Every cable and air line to a floor-mounted robot ends on one plate at the back of its pedestal. Datum: the plate's middle, x to the right and y up, seen from outside.

- Recess 174 x 322 mm with 13 mm corners, round a 140 x 288 mm window. Twelve M5 threads at (±78, ±152), (0, ±152), (±78, ±76) and (±78, 0). A gasket lies between.
- Four power sockets: flange 66 x 32, body 47 x 23, M3 screws at ±29.
- Two encoder sockets: flange 62 x 48, body 43 x 33, M3 screws at (±27, ±20).
- Three M14 round sockets and six M20 air unions, with lock nuts 17 and 24 mm across flats.
- One M8 earth stud.
- Inside, two battery packs 62 x 18 mm, M3 screws at ±27.
- Plugs are pulled by hand. Dust and oil mist. 300 a year.

Twenty M3 screws hold sockets and batteries, and loose nuts behind a closed panel would be a nuisance. So the sheet is steel, 3 mm thick: an M3 thread gets six turns in it. Steel also gives the earth stud a firm seat, which stays free of paint. All openings are laser cut in one setting, and the threads follow.

The plate is 172 x 320 mm, 1 mm clear of its recess all round. Its screw holes run along the middle of the 16 mm land, at most 78 mm apart, to press the gasket evenly.

The power sockets fill the lower half in two columns, with 8 mm between flanges one above the other. The encoder sockets stand above them on the left, and the air unions on the right at 32 x 36 mm spacing, so that their nuts clear each other. The round sockets and the stud are at the top, the batteries at the bottom.

The model, in CadQuery:

```python
"""Base panel."""

import cadquery as cq

CLEARANCE = {2.5: 2.9, 3: 3.4, 4: 4.5, 5: 5.5, 6: 6.6, 8: 9, 16: 18}


def both_sides(*spots):
    """Spots and their mirror images across X."""
    return [(x, side * y) for x, y in spots for side in ((1, -1) if y else (1,))]


PANEL_T = 3.04
BASE_PANEL = dict(outline=(172, 320, 12), screws=both_sides((-78, 152), (0, 152), (78, 152), (-78, 76), (78, 76), (-78, 0), (78, 0)), screw=5)
ENCODER_SOCKET = dict(body=(44, 34), screws=both_sides((-27, 20), (27, 20)), spots=[(-30, 60), (-30, 0)])
POWER_SOCKET = dict(body=(48, 24), screws=[(-29, 0), (29, 0)], spots=[(-35, -56), (-35, -96), (35, -56), (35, -96)])
SOCKET_THREAD = 3
USER_SOCKETS, USER_THREAD = [(-52, 116), (-22, 116), (8, 116)], 14
AIR_INLETS, AIR_THREAD = [(x, y) for y in (64, 28, -8) for x in (22, 54)], 20
SOCKET_CORNER = 3
BULKHEAD_PLAY = 0.4
EARTH_BOLT, EARTH_THREAD = (50, 100), 8
BATTERY_SCREWS = [(-27, 0), (27, 0)]
BATTERY_SPOTS = [(-34, -129), (34, -129)]


def shifted(spots, pattern):
    return [(x + u, y + v) for x, y in spots for u, v in pattern]


width, height, corner = BASE_PANEL["outline"]
panel = cq.Workplane("XY").rect(width, height).extrude(PANEL_T).edges("|Z").fillet(corner)

for socket in (ENCODER_SOCKET, POWER_SOCKET):
    openings = (
        cq.Workplane("XY")
        .pushPoints(socket["spots"])
        .rect(*socket["body"])
        .extrude(PANEL_T)
        .edges("|Z")
        .fillet(SOCKET_CORNER)
    )
    panel = panel.cut(openings)

socket_screws = [spot for s in (ENCODER_SOCKET, POWER_SOCKET) for spot in shifted(s["spots"], s["screws"])] + shifted(BATTERY_SPOTS, BATTERY_SCREWS)

result = (
    panel.faces(">Z")
    .workplane(origin=(0, 0, 0))
    .pushPoints(BASE_PANEL["screws"])
    .hole(CLEARANCE[BASE_PANEL["screw"]])
    .pushPoints(socket_screws)
    .hole(SOCKET_THREAD)
    .pushPoints([EARTH_BOLT])
    .hole(EARTH_THREAD + BULKHEAD_PLAY)
    .pushPoints(USER_SOCKETS)
    .hole(USER_THREAD + BULKHEAD_PLAY)
    .pushPoints(AIR_INLETS)
    .hole(AIR_THREAD + BULKHEAD_PLAY)
)
```
